- Outer casing of the exhaust silencer in a canopied generator set. It lies across the set, above the radiator.
- Datum: the silencer's axis and the set's middle.
- Inside lies a slotted gas can, 280 mm across and 994 mm long. Wool separates it from the casing: 28 mm thick round the can, 30 mm at each end.
- Two pipes with 2 mm walls enter. The inlet, 114.3 mm across, comes level from the engine's side, 400 mm left of the middle. The tail pipe, 140 mm across, leaves upward 400 mm right of it.
- Condensate bosses with 17.9 mm spigots sit underneath, 442 mm either side of the middle.
- The posts that carry the silencer stand 1,100 mm apart.
- Gas pressure is at most 10 kPa. The casing should stay near 100 °C, which is still to be tested.
- Damp, outdoors. 150 a year.

The can and its wool set the inside: 280 + 2 × 28 = 336 mm across and 994 + 2 × 30 = 1,054 mm long. That leaves 23 mm to each post for the end plates and for fitting.

Pressure hardly loads the casing: 0.01 × 336 / (2 × 2) = 0.84 MPa. I make the wall 2 mm because the pipes welded into it are 2 mm too, and equal walls heat evenly under the torch. The outside diameter becomes 340 mm.

The wool keeps most of the heat from the wall, so plain S235 with heat-proof paint will do. The blank is laser-cut flat with all its holes, then rolled and seam-welded. The seam goes on the side away from the engine, the only one of the four without a hole.

A laser cuts square to the sheet. The pipe holes are therefore shaped so that, once rolled, they are 0.1 mm wider than the pipes at the inner face, all the way round. Ellipses drawn flat across the pipes and carried in toward the casing's axis would fit along and round the casing, but diagonally they would stand up to 0.9 mm off the inlet and 1.7 mm off the tail pipe, too much for a sound weld in 2 mm sheet. The outlines are therefore the lines where cylinders of 114.4 and 140.1 mm meet the inner face, carried square through the sheet. For the blank they are unrolled at the middle of the wall, 169 mm from the axis. Laid out at the inner face's own length, the holes would close by 0.7 and 0.9 mm in rolling, and the pipes would not go in. Two 18.3 mm holes at the lowest line take the condensate bosses.

CAD program (build123d, mm):

```python
"""Silencer shell."""

import math
from build123d import *

TRAY_T = 1.5
DRAIN_BOSS = (28, 12, 18, TRAY_T)
TURBO_X = -400
PIPE_D = 114.3
SILENCER_D = 340
SILENCER_T = 2
SILENCER_HALF = 530
SILENCER_END_T = 3
CAN_SLOT_PITCH = 84
TAIL_X = 400
TAIL_D = 140  # also of the silencer's core tube: 0.49 kg/s of gas meet 6.8 kPa in all; the engine bears 10
SILENCER_DRAINS_X = (TURBO_X - CAN_SLOT_PITCH / 2, TAIL_X + CAN_SLOT_PITCH / 2)  # a condensate plug under the lowest slot of each chamber
X, Y, Z = Vector(1, 0, 0), Vector(0, 1, 0), Vector(0, 0, 1)
CUT = Mode.SUBTRACT
ON_BASE = (Align.CENTER, Align.CENTER, Align.MIN)


def boss(d, starts, way, length, mode=Mode.ADD):
    """Cylinders that stand on the points."""
    with Locations(*[Plane(Vector(p), z_dir=way) for p in starts]):
        Cylinder(d / 2, length, align=ON_BASE, mode=mode)


def drill(d, starts, way, depth):
    boss(d, starts, way, depth, CUT)


def rounded_polygon(corners):
    """A polygon in the sketch; a third number rounds that corner."""
    shape = Polygon(*[c[:2] for c in corners], align=None, mode=Mode.PRIVATE).face()
    for u, v, radius in (c for c in corners if len(c) > 2):
        shape = shape.fillet_2d(radius, [shape.vertices().sort_by_distance((u, v, 0))[0]])
    add(shape)


def turned(profile, mode=Mode.ADD, on=Plane.XY):
    """A body of revolution from (radius, height) points, about the plane's normal."""
    with BuildSketch(Plane(on.origin, on.x_dir, -on.y_dir)) as section:
        rounded_polygon(profile)
    revolve(section.sketch, Axis(on.origin, on.z_dir), mode=mode)


def tube(d, bore, length, z=0):
    turned([(bore / 2, z), (d / 2, z), (d / 2, z + length), (bore / 2, z + length)])


def silencer_ports(bore, inlet_play, tail_play):
    """They follow the pipes at the inner face; their edges are square to the sheet, which is cut flat. z runs across the set, x toward the engine, y up."""
    turns = [math.radians(10 * k) for k in range(37)]
    for way, z, r in ((X, TURBO_X, (PIPE_D + inlet_play) / 2), (Y, TAIL_X, (TAIL_D + tail_play) / 2)):
        rim = [(-r * math.sin(a), r * math.cos(a)) for a in turns[:-1]]  # along and across the silencer
        sections = []
        for out in (bore / 4, SILENCER_D):
            with BuildSketch(Plane(way * out + Z * z, Z, way), mode=Mode.PRIVATE) as section:
                make_face(Edge.make_spline([Vector(u, v * out / math.sqrt(bore**2 / 4 - v**2)) for u, v in rim], periodic=True, parameters=turns))
            sections.append(section.sketch)
        loft(sections, ruled=True, mode=CUT)


half = SILENCER_HALF - SILENCER_END_T
with BuildPart() as part:
    tube(SILENCER_D, SILENCER_D - 2 * SILENCER_T, 2 * half, -half)
    silencer_ports(SILENCER_D - 2 * SILENCER_T, 0.1, 0.1)
    drill(DRAIN_BOSS[2] + 0.3, [Z * x for x in SILENCER_DRAINS_X], -Y, SILENCER_D)

result = part.part
```
